The gears of a sausage stuffer sit between two side frames whose inner faces are 168 mm apart, and they need a cover over the front and top that keeps out fingers and splashes. Take the vertical rack's axis and the cover's lower edge as datum. M5 screws come through each frame 49 mm in front of the axis, 15 and 111 mm up. A floor plate is held by two more M5 screws from below, 47 mm in front and 66 mm to either side. The gear housing reaches 28 mm forward and 125 mm up. On it stands a rack guide with a 36 mm flange up to 126.5 mm, which the cover must keep in, and a 31 mm nose that comes through the top. A separate rear panel, 119.5 mm high, closes the back 60 mm behind the axis. There is no load beyond knocks and wiping; 3,000 a year.

With only knocks to take, 1 mm 304 is enough, laser cut and bent from one blank. Front, top, a bottom return and two side flanges give it its stiffness. The back stays open, so the hood drops over the finished housing, and an 8 mm lip at the rear edge of the top comes down to meet the rear panel with a 0.5 mm gap.

One millimetre of sheet holds little more than one turn of an M5 thread, so the six screws go into clinch nuts in 6.4 mm holes. The side flanges are 19 mm deep and the return 21 mm, which gives the nuts flat metal away from the bends. Where bends meet, the corners are relieved.

The top's inner face lies 127 mm up, 0.5 mm above the guide's flange. Its 32.5 mm hole lets the nose through but not the flange. The top is 167 mm wide, 0.5 mm short of each frame, while the side flanges lie against the frames.

CAD program (CadQuery, mm):

```python
"""Hood."""

import cadquery as cq

HEIGHT = 540
INSIDE = 84  # half the room between the uprights
HOOD_SCREW_X, HOOD_SCREW_Z = 49, (427, 523)
HOOD_Z, HOOD_L, HOOD_T, HOOD_BEND = 412, 120, 1, 1
HOOD_H = HEIGHT - HOOD_Z
HOOD_SIDE, HOOD_RETURN, HOOD_LIP, HOOD_RELIEF, HOOD_GAP = 19, 21, 8, 4, 0.5  # flanges
HOOD_KNEE_Y = INSIDE - 3
CLINCH_HOLE = 6.4  # for M5 self-clinching nuts
COVER_SCREWS = [(x, y) for x in (-47, 47) for y in (-66, 66)]
GUIDE_CLEAR = 32.5


def cover_panel(top, flange_top):
    """The upright panel at +X of hood or back cover, with its return and two side flanges."""
    outer, half = HOOD_BEND + HOOD_T, HOOD_L / 2
    panel = hood_section(INSIDE - outer).intersect(
        cq.Workplane(origin=(half - HOOD_RETURN, 0, 0)).box(
            HOOD_RETURN, 2 * INSIDE, top, centered=(False, True, False)
        )
    )

    flange_h = flange_top - HOOD_RELIEF
    base = cq.Workplane("XY", origin=(0, 0, HOOD_RELIEF))
    flanges = (
        base.rect(HOOD_L, 2 * INSIDE)
        .extrude(flange_h)
        .edges("|Z")
        .fillet(outer)
        .cut(
            base.rect(HOOD_L - 2 * HOOD_T, 2 * (INSIDE - HOOD_T))
            .extrude(flange_h)
            .edges("|Z")
            .fillet(HOOD_BEND)
        )
        .intersect(
            cq.Workplane(origin=(half - HOOD_SIDE, 0, 0)).box(
                HOOD_SIDE, 2 * INSIDE, flange_top, centered=(False, True, False)
            )
        )
    )

    side_holes = (
        cq.Workplane("XZ")
        .pushPoints([(HOOD_SCREW_X, z - HOOD_Z) for z in HOOD_SCREW_Z])
        .circle(CLINCH_HOLE / 2)
        .extrude(INSIDE, both=True)
    )
    return_holes = (
        cq.Workplane("XY")
        .pushPoints([(x, y) for x, y in COVER_SCREWS if x > 0])
        .circle(CLINCH_HOLE / 2)
        .extrude(HOOD_T)
    )
    return panel.union(flanges).cut(side_holes).cut(return_holes)


def hood_section(half_width):
    """The closed section of the hood, reaching half_width to each side."""
    middle = cq.Workplane("XZ", origin=(0, 0, HOOD_H / 2))
    inner = (
        middle.rect(HOOD_L - 2 * HOOD_T, HOOD_H - 2 * HOOD_T)
        .extrude(half_width, both=True)
        .edges("|Y")
        .fillet(HOOD_BEND)
    )
    return (
        middle.rect(HOOD_L, HOOD_H)
        .extrude(half_width, both=True)
        .edges("|Y")
        .fillet(HOOD_BEND + HOOD_T)
        .cut(inner)
    )


knee, front = HOOD_H - HOOD_RELIEF, HOOD_L / 2 - HOOD_BEND - HOOD_T

# front bend, relieved at both ends
front_bend = hood_section(HOOD_KNEE_Y).intersect(
    cq.Workplane(origin=(front, 0, knee)).box(
        HOOD_L, 2 * INSIDE, HOOD_H, centered=(False, True, False)
    )
)

# top and rear lip
top_and_lip = hood_section(INSIDE - HOOD_GAP).intersect(
    cq.Workplane(origin=(front - HOOD_L, 0, HOOD_H - HOOD_LIP)).box(
        HOOD_L, 2 * INSIDE, HOOD_LIP, centered=(False, True, False)
    )
)

guide_hole = (
    cq.Workplane("XY", origin=(0, 0, HOOD_H - HOOD_T))
    .circle(GUIDE_CLEAR / 2)
    .extrude(HOOD_T)
)

result = cover_panel(knee, knee).union(front_bend).union(top_and_lip).cut(guide_hole)
```
